- Closes one side of a robot's forearm over belt pulleys or cables. Two are used, on opposite sides.
- Datum: wrist bend axis, forearm mid-plane (y = 0), x forward.
- It closes on a flat casting face at y = 51, with a gasket 0.8 mm thick when squeezed. The face runs from x = −146 to a round end at x = 40, and is 86 to 88 mm high behind x = −70.
- Three M3 threads at (−141, 0) and (−22, ±35), in x and z.
- Pulleys and cables inside reach y = 72.
- Nothing may pass y = 85, because the forearm enters machine doors.
- Knocks and dust; no working load.
- 800 a year.

At 800 a year a simple mould pays, provided that one shape serves both sides. I keep the outline symmetrical about the forearm's centre line, so the cover can be turned over.

The outer face is at y = 76 and the wall is 2.5 mm, so the inside lies at 73.5, 1.5 mm clear of the pulleys. The outer face is 9 mm inside the door limit. A 45° bevel between y = 67 and 76, with rounded edges, slides off whatever it touches.

The screws stand in coves that open to the cover's edge, with their seats at y = 64, so the heads lie below the face. Solid posts carry their force straight to the gasket rather than through the thin wall.

ABS takes knocks and is moulded in the final colour. The walls have 1° of draft, and the two-plate mould parts on the rim.

CAD program (CadQuery, mm):

```python
"""Forearm cover."""

import math
import cadquery as cq

DRAFT = 1
CLEAR = {3: 3.4, 4: 4.5, 5: 5.5, 6: 6.6, 10: 11}


def band(y, circles, inset=0):
    """The outline at y of a band drawn anticlockwise round circles (x, z, r)."""
    rings = [(x, z, r - inset) for x, z, r in circles]
    ways = [
        math.atan2(bz - az, bx - ax) - math.acos((ra - rb) / math.hypot(bx - ax, bz - az))
        for (ax, az, ra), (bx, bz, rb) in zip(rings, rings[1:] + rings[:1])
    ]
    outline = cq.Workplane("XZ", origin=(0, y, 0))
    for k, (x, z, r) in enumerate(rings):
        start, end = ways[k - 1], ways[k]
        sweep = (end - start) % math.tau
        first, middle, last = ((x + r * math.cos(t), z + r * math.sin(t)) for t in (start, start + sweep / 2, start + sweep))
        outline = outline.lineTo(*first) if k else outline.moveTo(*first)
        outline = outline.threePointArc(middle, last)
    return outline.close()


def prism(circles, y0, y1, inset=0):
    """A band in x and z, drawn from y0 to y1 with draft."""
    return band(y0, circles, inset).extrude(y0 - y1, taper=DRAFT)


GASKET_GAP = 0.8


def dome(outline, inset, rim, edge, face, bevel, radius):
    """A cover's form on the -y side: a drafted wall from rim to edge, then a bevel up to a flat face."""
    form = prism(outline, -rim, -edge, inset)
    top = cq.Solid.extrudeLinear(form.faces("<Y").val(), cq.Vector(0, edge - face, 0), bevel)
    return (
        form.union(cq.Workplane(obj=top))
        .edges()
        .filter(lambda e: abs(e.Center().y + edge) < 0.01)
        .fillet(radius)
        .faces("<Y")
        .edges()
        .fillet(radius)
    )


def shell_forms(outline, inset, rim, edge, face, bevel, radius, wall):
    """Outside and inside of such a cover."""
    drop = wall * math.tan(math.radians(bevel / 2))
    return dome(outline, inset, rim, edge, face, bevel, radius), dome(outline, inset + wall, rim, edge - drop, face - wall, bevel, radius - wall)


LID_WALL = 2.5
FORK_REAR = -147
FORK_HIGH = 43
FORK_R = 41
FORK_HALF = 51
FORK = [(FORK_REAR + 13, 13 - FORK_HIGH, 13), (-70, 30 - FORK_HIGH, 30), (0, 0, FORK_R), (-70, FORK_HIGH - 30, 30), (FORK_REAR + 13, FORK_HIGH - 13, 13)]
FORK_INSET = FORK_HALF * math.tan(math.radians(DRAFT))
FORK_COVER_EDGE, FORK_COVER_FACE, FORK_COVE = 67, 76, 4.8
FORK_SPOTS = [(FORK_REAR + 6, 0), (-22, -35), (-22, 35)]


def fork_lugs(radius):
    """Outlines that tie each screw of a forearm cover to the nearest edge."""
    return [[(x, z, radius), (x - 12 * (z == 0), z * 1.35, radius)] for x, z in FORK_SPOTS]


def forearm_cover_forms():
    rim, floor = FORK_HALF + GASKET_GAP, FORK_HALF + 13
    outside, inside = shell_forms(FORK, FORK_INSET, rim, FORK_COVER_EDGE, FORK_COVER_FACE, 45, 3.5, LID_WALL)
    for lug in fork_lugs(FORK_COVE):
        outside = outside.cut(prism(lug, -FORK_COVER_FACE - 1, -floor))
    depth = floor + 1 - rim
    for x, z in FORK_SPOTS:
        hole = cq.Solid.makeCone(
            CLEAR[3] / 2 + depth * math.tan(math.radians(0.6 * DRAFT)),
            CLEAR[3] / 2,
            depth,
            cq.Vector(x, -floor - 1, z),
            cq.Vector(0, 1, 0),
        )
        outside = outside.cut(cq.Workplane(obj=hole))
    for lug in fork_lugs(3.6):
        inside = inside.cut(prism(lug, -floor + 2, -rim))
    for lug in fork_lugs(FORK_COVE + 2):
        inside = inside.cut(prism(lug, -FORK_COVER_FACE, -floor + 2))
    return outside, inside


outside, inside = forearm_cover_forms()

result = outside.cut(inside)
```
